Needed: the rear half of a prosthetic hand's housing, over the circuit board. Datum: wrist axis, x to the little finger, y to the back, z to the fingertips.
- It meets the front half at y = 1. The hand is 58 mm wide at the wrist and 77 mm at z = 60.
- The frame's back face lies at y = 6.5, with M2 threads at (x, z) = (-26.5, 47), (29.5, 34), (-21.5, 21.5), (25, 15.5).
- Four knuckle blocks, 15 mm wide, stand at x = -28.5, -7.5, 11.5 and 29, with pins at y = -6, z = 85, 86.5, 82.5 and 79.5. They reach back to y = 2, and from 1.6 mm beyond the pins their ears make them 16.4 mm wide. Behind each, a housing up to 11.8 mm wide swings out to y = 10.6.
- A wrist plate, 52 x 39 mm with round ends, fills the lower end up to z = 7.
- A buzzer at x = 17.5, z = 47.3 must be heard.
- Knocks and hand pressure only; a glove keeps out wet.
- 200 a year, with little money for tools.

A curved shell with undercuts would need a costly mould, which 200 covers a year don't repay. It is printed in PA12, tough enough for knocks, with a 1.6 mm wall.

The shape follows the back of a hand: deepest at the wrist, 21.5 mm behind the axis, and falling to 15.6 mm at the knuckles. Four bosses, 6.8 mm across, reach in to the frame's face, so tightening the screws clamps solid nylon and doesn't bend the skin. The heads sit in counterbores with their seats at y = 10.

Each knuckle block has 0.3 mm of room at either side, and its ears have 0.5 mm. Behind it a slot 12.8 mm wide runs back to y = 11.4, which leaves 0.8 mm behind the swinging housing. A back that falls on to 12 mm at the cover's top edge, z = 87.5, is too shallow for that: only 0.6 mm of wall is left behind the middle and ring fingers, and the slots of the index and little fingers break through the skin. So the last two rows of `PALM` keep the x and y values of the row at z = 79, and the full 1.6 mm stands behind every slot. The outer wall is thinnest beside the index finger's ears, where 0.8 mm is left over the top 1.2 mm. Between the ears of the ring and little fingers only a sliver 0.1 mm thick is left, 1.4 mm deep and 1.6 mm high; it carries nothing, and what prints of it is trimmed off. Beside the little finger the cover reaches round to the front. It clears the wrist plate by 0.2 mm, and a 2 mm hole lets the buzzer out.

The model, in CadQuery:

```python
"""Back cover."""

import math
import cadquery as cq

SCREWS = {1.6: (0.35, 1.8, 1.25, 2.9), 2: (0.4, 2.4, 1.6, 4.4), 2.5: (0.45, 2.9, 2.05, 5), 3: (0.5, 3.4, 2.5, 6), 4: (0.7, 4.5, 3.3, 8)}
KNUCKLE_Y = -6
KNUCKLES = {"index": (-28.5, 85), "middle": (-7.5, 86.5), "ring": (11.5, 82.5), "little": (29, 79.5)}  # x, z
TUBE_D = 11.8
EAR_W = 16.4
CARRIER_W = 15
CARRIER_END = -27
EAR_Z = 1.6
PLATE_H = 7
CHASSIS_BACK = 6.5
BOARD_Y = 8.5
BUZZER, SOUND_HOLE_D = (17.5, 47.3), 2  # x, z
COVER_WALL, PARTING_Y, COVER_GAP = 1.6, 1, 0.3
PALM = [(0.2, -27.9, 29.7, -21.5, 21.5, 2.5), (7, -28.1, 32.3, -21.5, 21.5, 2.6), (18, -29.6, 36, -20.5, 21, 2.9), (34, -32.5, 38.7, -17.2, 19.5, 3.3),
        (46, -34.5, 39.8, -13.6, 18.5, 3.9), (56, -36.5, 40, -11, 17.8, 4.3), (69, -38, 39.8, -10, 16.8, 4.6), (79, -38, 39.2, -9.6, 15.6, 4.6),
        (84, -38, 39.2, -9.6, 15.6, 4.6), (87.5, -38, 39.2, -9.6, 15.6, 4.6)]  # it stays full to the top edge, to keep a wall behind the knuckles' slots
PLATE_WINDOW = (-4.2, -22)  # the wrist plate lies open as far as this x, at the front and at the back
BACK_SCREWS, BACK_SEAT_Y = [(-26.5, 47), (29.5, 34), (-21.5, 21.5), (25, 15.5)], 10
COVER_BOSS_D, KNUCKLE_SLOT_Y = 6.8, 11.4
PLATE = (52, 39)
FAR = 100


def row_at(rows, z):
    """The row at z, on curves that pass through the given rows without overshooting."""
    rates = [[(v - u) / (b[0] - a[0]) for u, v in zip(a, b)] for a, b in zip(rows, rows[1:])]
    slopes = [rates[0], *([2 * p * q / (p + q) if p * q > 0 else 0 for p, q in zip(a, b)] for a, b in zip(rates, rates[1:])), rates[-1]]
    k = min(max(sum(r[0] <= z for r in rows) - 1, 0), len(rows) - 2)
    h = rows[k + 1][0] - rows[k][0]
    t = (z - rows[k][0]) / h
    return [(1 + 2 * t) * (1 - t) ** 2 * a + t * (1 - t) ** 2 * h * p + t * t * (3 - 2 * t) * b + t * t * (t - 1) * h * q
            for a, b, p, q in zip(rows[k], rows[k + 1], slopes[k], slopes[k + 1])]


def shrunk(rows, wall):
    """The rows one wall further in."""
    def inset(k, i):
        a, b = rows[max(k - 1, 0)], rows[min(k + 1, len(rows) - 1)]
        return wall * min(math.hypot(1, (b[i] - a[i]) / (b[0] - a[0])), 1.5) * (1 if i % 2 else -1)
    return [(r[0], *(r[i] + inset(k, i) for i in range(1, 5)), r[5]) for k, r in enumerate(rows)]


def on_row(row, angle):
    """The point of a row's outline at an angle from +x toward the palm."""
    z, x0, x1, y0, y1, n = row
    c, s = math.cos(angle), -math.sin(angle)
    r = (abs(2 * c / (x1 - x0)) ** n + abs(2 * s / (y1 - y0)) ** n) ** (-1 / n)
    return cq.Vector((x0 + x1) / 2 + r * c, (y0 + y1) / 2 + r * s, z)


def skin(rows, step, count, span):
    """A smooth solid along z through the rows, lofted at even steps."""
    z0, z1 = span
    levels, sections = round((z1 - z0) / step), []
    turns = [math.radians(275 - 360 * i / count) for i in range(count)]
    for k in range(levels + 1):
        row = row_at(rows, z0 + (z1 - z0) * k / levels)
        angles = [math.atan2((row[4] - row[3]) * math.sin(t), (row[2] - row[1]) * math.cos(t)) for t in turns]
        points = [on_row(row, a) for a in angles]
        edge = cq.Edge.makeSpline(points, periodic=True, parameters=list(range(count + 1)))
        sections.append(cq.Wire.assembleEdges([edge]))
    return cq.Workplane(obj=cq.Solid.makeLoft(sections))


def palm_body(wall=0):
    rows = shrunk(PALM, wall)
    return skin(rows, 2.5, 36, (PALM[0][0] - bool(wall), PALM[-1][0] - wall))


def pins(points, d, y, length=FAR):
    """Cylinders at the points (x, z), from y toward the back."""
    return cq.Workplane("XZ", origin=(0, y, 0)).pushPoints(points).circle(d / 2).extrude(-length)


def slot(x, width, y, z):
    """A block around x that reaches from y to the front and from z upward."""
    return cq.Workplane("XY", origin=(x, y - FAR, z)).box(width, FAR, FAR, centered=(True, False, False))


# one half of the palm's skin, open for the wrist plate
cover = palm_body().cut(palm_body(COVER_WALL))

# beside the little finger the back cover reaches round to the front
x, z = KNUCKLES["little"]
edge, step = x + CARRIER_W / 2 + COVER_GAP, z + CARRIER_END - COVER_GAP
cover = cover.cut(
    cq.Workplane("XZ", origin=(0, PARTING_Y, 0))
    .polyline([(-FAR, -FAR), (FAR, -FAR), (FAR, step), (edge, step), (edge, FAR), (-FAR, FAR)])
    .close()
    .extrude(FAR)
)
cover = cover.cut(
    cq.Workplane("XY", origin=(PLATE_WINDOW[1] - FAR, -FAR, PLATE_H + COVER_GAP - FAR))
    .box(FAR, 2 * FAR, FAR, centered=False)
)

# bosses from the skin to the chassis, with the screws' holes and counterbores
bosses = pins(BACK_SCREWS, COVER_BOSS_D, CHASSIS_BACK, 20).intersect(palm_body(COVER_WALL / 2))
cover = (
    cover.union(bosses)
    .cut(pins(BACK_SCREWS, SCREWS[2][1], CHASSIS_BACK))
    .cut(pins(BACK_SCREWS, SCREWS[2][3], BACK_SEAT_Y))
)

cover = cover.cut(
    cq.Workplane("XY", origin=(0, 0, -1))
    .slot2D(PLATE[0] + 0.4, PLATE[1] + 0.4)
    .extrude(PLATE_H + 0.2 + 1)
)

for x, z in KNUCKLES.values():  # the cheeks stand here, and the worm housing swings through
    cover = (
        cover.cut(slot(x, CARRIER_W + 2 * COVER_GAP, KNUCKLE_Y + 8.4, z - 10))
        .cut(slot(x, TUBE_D + 1, KNUCKLE_SLOT_Y, z - 10).edges("|Z").fillet(3))
        .cut(slot(x, EAR_W + 1, KNUCKLE_Y + 8.4, z + EAR_Z - COVER_GAP))
    )

cover = cover.cut(pins([BUZZER], SOUND_HOLE_D, BOARD_Y))

result = cover
```
